This part carries one finger of a robot hand and its worm drive, and joins them to the palm frame; 2,000 are needed a year. From the knuckle axis, with y toward the worm and z along it away from the motor, the worm's axis lies at y 11, its 8.15 mm collar spans z −6 to −5, its 3 mm pivot turns in a bush of 4 mm outside diameter at z 3.4 to 5.4, and the 12 mm motor's M10 × 0.5 nose enters from z −12 to −9 behind a 9 mm thrust bush; the 4 mm knuckle shaft runs in bushes of 5.5 mm, the wheel is 16.26 mm across its teeth and its hub 8.3 mm wide, a 2 mm link pin sits at y −5.4, z −5.8, and the finger's fork leaves 15 mm. The frame's seat is turned 20° from the worm and lies 8.5 mm in front of the knuckle, with two M2.5 screws 7 mm apart and a 2 mm dowel between them, 12.8 mm below it; the worm thrusts with 664 N, and the finger's back wall, 5.4 mm above the axis, must stop at 22° to the worm.

Worm and wheel must keep their 11 mm centres under 664 N, so all the bores belong in one stiff piece. I mill it from 7075-T6.

The body is 13.6 mm wide. With a bush flange of 0.66 mm on each side it is 14.92 mm, inside the 15 mm fork. An 8.4 mm slot takes the wheel and leaves cheeks 2.6 mm thick for the bushes. The slot is cut from the front in three steps, with 2.1 mm corners for a 4 mm cutter.

All bores on the worm's axis open from the motor's end: thread, thrust seat, 8.5 mm chamber, pivot seat. Worm and bush therefore go in from one side, and the motor closes the stack.

A ramp on top meets the finger's back wall flat at 22°, so the stop has an area and not an edge. A leg turned 20° carries the mounting face, with threads 4.8 mm deep and a dowel hole. The back is rounded about the worm to save room.

The part in FreeCAD (millimetres):

```python
"""Knuckle housing."""

import math
import FreeCAD as App
import Part
from FreeCAD import Vector

MOTOR_TILT = 20  # the motors slant from the knuckles into the palm
OPEN_STOP = 22  # at this angle to its worm a segment's back wall lands on the housing
WORM_Y = 11
WORM_COLLAR = (-6, -5)
THRUST_D = 9
THRUST_L = 2.8
SHIM_T = 0.2
THRUST_Z = WORM_COLLAR[0] - THRUST_L
NOSE_D, NOSE_PITCH, NOSE_Z = 10, 0.5, THRUST_Z - SHIM_T
MOTOR_Z = NOSE_Z - 3
MOTOR_D = 12
CHAMBER_D, CHAMBER_TOP, HOUSING_TOP, HOUSING_NECK, HOUSING_BACK = 8.5, 3.4, 5.4, 16.1, 17.2
HOUSING_W = 13.6
SLOT_W = 8.4
CHEEK_R = 4.5
SLOTS, CUTTER_R = ((-2.5, -9.7, 0), (5.8, -8.7, 14), (7.7, -5.9, 9)), 2.1  # floor, from, to
STOP_RAMP = (2, 7.8)  # along the segment's back wall
SHAFT_D = 4
PIN_D = 3
JOURNAL_BUSH = (SHAFT_D, 5.5, 2.6, 7.5, 0.66)
PIVOT_BUSH = (PIN_D, 4, 2, 5.6, 0.36)
MOUNT_Y = -8.5
MOUNT_END = -18.5
MOUNT_Z = -12.8
MOUNT_X = 3.5
MOUNT_THREAD = 4.8
DOWEL_D = 2
DOWEL_L = 6
FOOT_R, FOOT_ANGLE = 7.9, 47  # below the housing's front
LINK_PIN = 2
BACK_WALL = 5.4
PITCH = {2: 0.4, 2.5: 0.45, 3: 0.5}


def sin(angle):
    return math.sin(math.radians(angle))


def cos(angle):
    return math.cos(math.radians(angle))


def foot_pin(angle=0):
    """Y and Z of the link's foot pin, seen from a segment that is turned by that angle in its housing."""
    return -FOOT_R * cos(FOOT_ANGLE - angle), -FOOT_R * sin(FOOT_ANGLE - angle)


def turned(*profile):
    """A body of revolution about Z through (radius, z) points."""
    outline = [(0, profile[0][1]), *profile, (0, profile[-1][1])]
    points = [Vector(r, 0, z) for k, (r, z) in enumerate(outline) if k == 0 or (r, z) != outline[k - 1]]
    face = Part.Face(Part.makePolygon(points + points[:1]))
    return face.revolve(Vector(0, 0, 0), Vector(0, 0, 1), 360)


def drilled(d, depth, lead=0.0):
    """A hole with its lead-in and the drill's point."""
    return turned((d / 2 + lead, 0), (d / 2, -lead), (d / 2, -depth), (0, -depth - 0.3 * d))


def tapped(d, depth):
    core, end = (d - PITCH[d]) / 2, depth + 2 * PITCH[d]
    return turned((d / 2, 0), (d / 2, -depth), (core, -depth), (core, -end), (0, -end - 0.6 * core))


def placed(shape, placement):
    return shape.transformed(placement.toMatrix())


def from_front(x, y, z):
    """A place whose Z points out of the palm."""
    return App.Placement(Vector(x, y, z), App.Rotation(Vector(1, 0, 0), 90))


def sides(x, y=0, z=0):
    """Two places on one cross axis, each with Z pointing outward."""
    return [App.Placement(Vector(way * x, y, z), App.Rotation(Vector(0, 1, 0), way * 90)) for way in (1, -1)]


TAP_END, TAP_HOLE_END, SEAT_TOP = NOSE_Z + 0.2, NOSE_Z + 1, WORM_COLLAR[0] + 0.2


def gear_room():
    """What the housing is hollowed by."""
    room = turned((NOSE_D / 2, MOTOR_Z), (NOSE_D / 2, TAP_END), ((NOSE_D - NOSE_PITCH) / 2, TAP_END), ((NOSE_D - NOSE_PITCH) / 2, TAP_HOLE_END),
                  (THRUST_D / 2, TAP_HOLE_END + 0.25), (THRUST_D / 2, SEAT_TOP), (CHAMBER_D / 2, SEAT_TOP), (CHAMBER_D / 2, CHAMBER_TOP),
                  (PIVOT_BUSH[1] / 2, CHAMBER_TOP), (PIVOT_BUSH[1] / 2, HOUSING_TOP + 1))
    room = room.translated(Vector(0, WORM_Y, 0))
    parts = []
    for floor, z0, z1 in SLOTS:
        slot = Part.makeBox(SLOT_W, 20, z1 - z0, Vector(-SLOT_W / 2, floor - 20, z0))
        corners = [e for e in slot.Edges if e.BoundBox.YLength > 19]
        parts.append(slot.makeFillet(CUTTER_R, corners))
    for place in sides(HOUSING_W / 2):
        parts.append(placed(drilled(JOURNAL_BUSH[1], 3.5, 0.3), place))
    return room.multiFuse(parts).removeSplitter()


def turned_by(angle, y, z):
    """A point of the mounting leg or of a segment, in the drive's frame."""
    return y * cos(angle) - z * sin(angle), y * sin(angle) + z * cos(angle)


def polar(r, angle):
    return turned_by(angle, r, 0)


LUG_R, LUG_SLOPE, BARREL_LEAN, MOTOR_GAP = 2.2, 154, 4, WORM_Y - MOTOR_D / 2 - 0.3
MOUNT = App.Placement(Vector(0, 0, 0), App.Rotation(Vector(1, 0, 0), MOTOR_TILT))


def on_lug(angle):
    return foot_pin()[0] + LUG_R * cos(angle), foot_pin()[1] + LUG_R * sin(angle)


def housing_head(*lower):
    """The side outline from the link's lug over the stop ramp to the worm's back, and on through the lower points."""
    def point(yz):
        return Vector(-HOUSING_W / 2, *yz)

    corners = [polar(CHEEK_R, 130), *[turned_by(OPEN_STOP, y, BACK_WALL) for y in STOP_RAMP],
               (WORM_Y - 1.5, HOUSING_TOP), (HOUSING_NECK - 1.3, HOUSING_TOP), (HOUSING_NECK, HOUSING_TOP - 1.3), *lower]
    lug = Part.Arc(point(lower[-1]), point(on_lug(200)), point(on_lug(LUG_SLOPE)))
    slope = Part.LineSegment(point(on_lug(LUG_SLOPE)), point(polar(CHEEK_R, LUG_SLOPE)))
    cheek = Part.Arc(point(polar(CHEEK_R, LUG_SLOPE)), point(polar(CHEEK_R, (LUG_SLOPE + 130) / 2)), point(polar(CHEEK_R, 130)))
    outline = Part.Wire(Part.makePolygon([point(c) for c in corners]).Edges + [lug.toShape(), slope.toShape(), cheek.toShape()])
    head = Part.Face(outline).extrude(Vector(HOUSING_W, 0, 0))
    return head.cut(placed(drilled(LINK_PIN, HOUSING_W + 1, 0.2), sides(HOUSING_W / 2, *foot_pin())[0]))


# The leg's front runs up into the round of the lug
pin_y, pin_z = foot_pin(MOTOR_TILT)
leg_top = pin_z - math.sqrt(LUG_R**2 - (MOUNT_Y - pin_y)**2)
leg = [turned_by(MOTOR_TILT, y, z) for y, z in ((MOUNT_Y + 3, MOUNT_END), (MOUNT_Y, MOUNT_END), (MOUNT_Y, leg_top))]
housing = housing_head((HOUSING_BACK, MOTOR_Z), (MOTOR_GAP, MOTOR_Z), (MOTOR_GAP, MOTOR_Z - CUTTER_R), *leg)

# The back is a barrel round the worm, and leans toward the knuckle at its top
r = HOUSING_W / 2
barrel = Part.Arc(Vector(-r, 0, -25), Vector(0, r, -25), Vector(r, 0, -25)).toShape()
around = Part.makePolygon([Vector(r, 0, -25), Vector(2 * r, 0, -25), Vector(2 * r, 2 * r, -25),
                           Vector(-2 * r, 2 * r, -25), Vector(-2 * r, 0, -25), Vector(-r, 0, -25)])
back = Part.Face(Part.Wire([barrel] + around.Edges)).extrude(Vector(0, 0, 50))
lean = App.Placement(Vector(0, HOUSING_BACK - HOUSING_W / 2 - 0.05, MOTOR_Z), App.Rotation(Vector(1, 0, 0), BARREL_LEAN))
housing = housing.cut(placed(back, lean))

housing = housing.cut(gear_room())
for x in (-MOUNT_X, MOUNT_X):
    housing = housing.cut(placed(tapped(2.5, MOUNT_THREAD), MOUNT * from_front(x, MOUNT_Y, MOUNT_Z)))
housing = housing.cut(placed(drilled(DOWEL_D, DOWEL_L / 2, 0.2), MOUNT * from_front(0, MOUNT_Y, MOUNT_Z)))

result = housing.removeSplitter()
Part.show(result)
```
